The roof of a toy dinosaur's mouth closes the skull from below and supports a display. Datum: its underside, z = 0; y runs rearward, x sideways.

- Skull inside, half width: 13 mm at y −31, 20 at −14, 24 at 8, 26.5 at 30. Its front lies at y −35.
- At the rear the palate closes onto the throat's roof, which lies at z 0 from y 39 rearward, half width 20.7 mm.
- Seats at z 4.4, with holes for 2.6 × 10 mm screws (head 4.9 × 2.16), at (0, −14) and (±19.5, 24). Heads stay above z 0.
- The display's flat back lies 22 mm up at y 27, rises rearward at 21°, and must be held up.
- The shut jaw's rim lies at z −8.7; its front wall spans y −32.7 to −31. Its teeth reach z −2.7, in rows from (±3, −26.5) round to (±19, 24).
- The palate stops the jaw at the front, against a 30 N hand push, and shows teeth.
- 100,000 a year.

One injection-moulded ABS piece can be lid, teeth and display support together, since all of them point up or down and need no slides.

The plate is 1.6 mm thick and follows the skull's inside. At the rear a tail 38 mm wide laps 5 mm over the throat's roof. Two front teeth are 8.7 mm long and land on the jaw's front wall, so the jaw stops far from its hinge. The twelve side teeth are 7.5 mm long and end 1.2 mm above the rim, which leaves the stop to the front pair. They stand outside the lower rows.

Three cups, 2.8 mm deep, sink the 2.16 mm screw heads above the mouth's surface. Their 1.6 mm floors reach the seats at 4.4 mm. Two upright ribs at x = ±8 mm are cut to the display's 21° slope and bear on its back from y 17 to 37.

The model, in CadQuery:

```python
"""Palate. Its underside, z = 0 in the brief, is drawn at z = 35.2; x and y are the same."""

import math
import cadquery as cq

THIN_WALL = 1.6
DRAFT = 1.0
RIB_DRAFT = 0.6
SCREW_HOLE = 2.9
WELL = 5.6
CLAMP_T = 1.4
DISPLAY_AT, DISPLAY_SLOPE = (0, 24, 66.95), 20.95
LCD = (23.6, 30, 2.8)
LENS_T = 1
FOAM_SQUEEZED = 1.4
BEZEL_SEAT = -3.6
PALATE_Z, PALATE_SCREWS, PALATE_CUP = 35.2, [(0, -14), (19.5, 24), (-19.5, 24)], 2.8
UPPER_TEETH = [(12, -27), (15.8, -19.5), (18.7, -10.5), (20.7, -1), (21.9, 9), (22.8, 31)]
FRONT_TOOTH = (6.8, -31.2)
JAW_TOP = 26.5


def mirrored(half):
    """A whole outline from its half at x > 0."""
    return [*half, *((-x, y) for x, y in reversed(half))]


def oblong(u0, u1, v0, v1):
    return [(u0, v0), (u1, v0), (u1, v1), (u0, v1)]


def frustum(*sections):
    """Flat sides through outlines, each given with its z."""
    rings = [[(x, y, z) for x, y in corners] for z, corners in sections]
    polygons = [rings[0], rings[-1]]
    for low, high in zip(rings, rings[1:]):
        polygons += [(low[i - 1], low[i], high[i], high[i - 1]) for i in range(len(low))]
    faces = [cq.Face.makeFromWires(cq.Wire.makePolygon(p, close=True)) for p in polygons]
    return cq.Solid.makeSolid(cq.Shell.makeShell(faces))


def left_and_right(point):
    return [(point[0], point[1]), (-point[0], point[1])]


LCD_Z = BEZEL_SEAT - LENS_T - LCD[2]
BACK_Z = LCD_Z - FOAM_SQUEEZED


def tooth(z, at, width, length, height):
    """A tooth that tapers to a blunt point."""
    x, y = at
    foot = [(x - width / 2, y - length / 4), (x, y - length / 2), (x + width / 2, y - length / 4), (x + width / 2, y + length / 4), (x, y + length / 2), (x - width / 2, y + length / 4)]
    waist, tip = ([(x + (u - x) * k, y + (v - y) * k) for u, v in foot] for k in (0.8, 0.3))
    return frustum((z, foot), (z + 0.65 * height, waist), (z + height, tip))


def palate_cup(at, wall=0.0):
    radius, height = WELL / 2 + wall, PALATE_CUP + wall
    top_radius = radius - height * math.tan(math.radians(DRAFT))
    return cq.Solid.makeCone(radius, top_radius, height, cq.Vector(*at, PALATE_Z), cq.Vector(0, 0, 1))


outline = mirrored([(8, -33), (10.8, -32.5), (13.4, -29.5), (16.4, -23.5), (19.7, -14), (22.4, -3), (23.5, 8), (25.2, 20), (26, 36), (19, 38), (19, 44)])
palate = cq.Workplane("XY", origin=(0, 0, PALATE_Z)).polyline(outline).close().extrude(THIN_WALL)
for point in UPPER_TEETH:
    for at in left_and_right(point):
        palate = palate.union(tooth(PALATE_Z, at, 3.2, 6, -7.5))
for at in left_and_right(FRONT_TOOTH):
    palate = palate.union(tooth(PALATE_Z, at, 4.4, 3.4, JAW_TOP - PALATE_Z))
for at in PALATE_SCREWS:
    palate = palate.union(palate_cup(at, THIN_WALL))
for at in PALATE_SCREWS:
    palate = palate.cut(palate_cup(at))
screw_holes = (
    cq.Workplane("XY", origin=(0, 0, PALATE_Z))
    .pushPoints(PALATE_SCREWS)
    .circle(SCREW_HOLE / 2)
    .extrude(6)
)
palate = palate.cut(screw_holes)

# two ribs hold the display up against the forehead
above = (
    cq.Workplane("XY")
    .box(60, 80, 30, centered=(True, True, False))
    .translate((0, 0, BACK_Z - CLAMP_T))
    .rotate((0, 0, 0), (1, 0, 0), DISPLAY_SLOPE)
    .translate(DISPLAY_AT)
)
rib_z, rib_height = PALATE_Z + THIN_WALL, 28
loss = rib_height * math.tan(math.radians(RIB_DRAFT))
for x in (8, -8):
    rib = frustum(
        (rib_z, oblong(x - 0.9, x + 0.9, 17, 37)),
        (rib_z + rib_height, oblong(x - 0.9 + loss, x + 0.9 - loss, 17 + loss, 37 - loss)),
    )
    palate = palate.union(cq.Workplane(obj=rib).cut(above))

result = palate
```
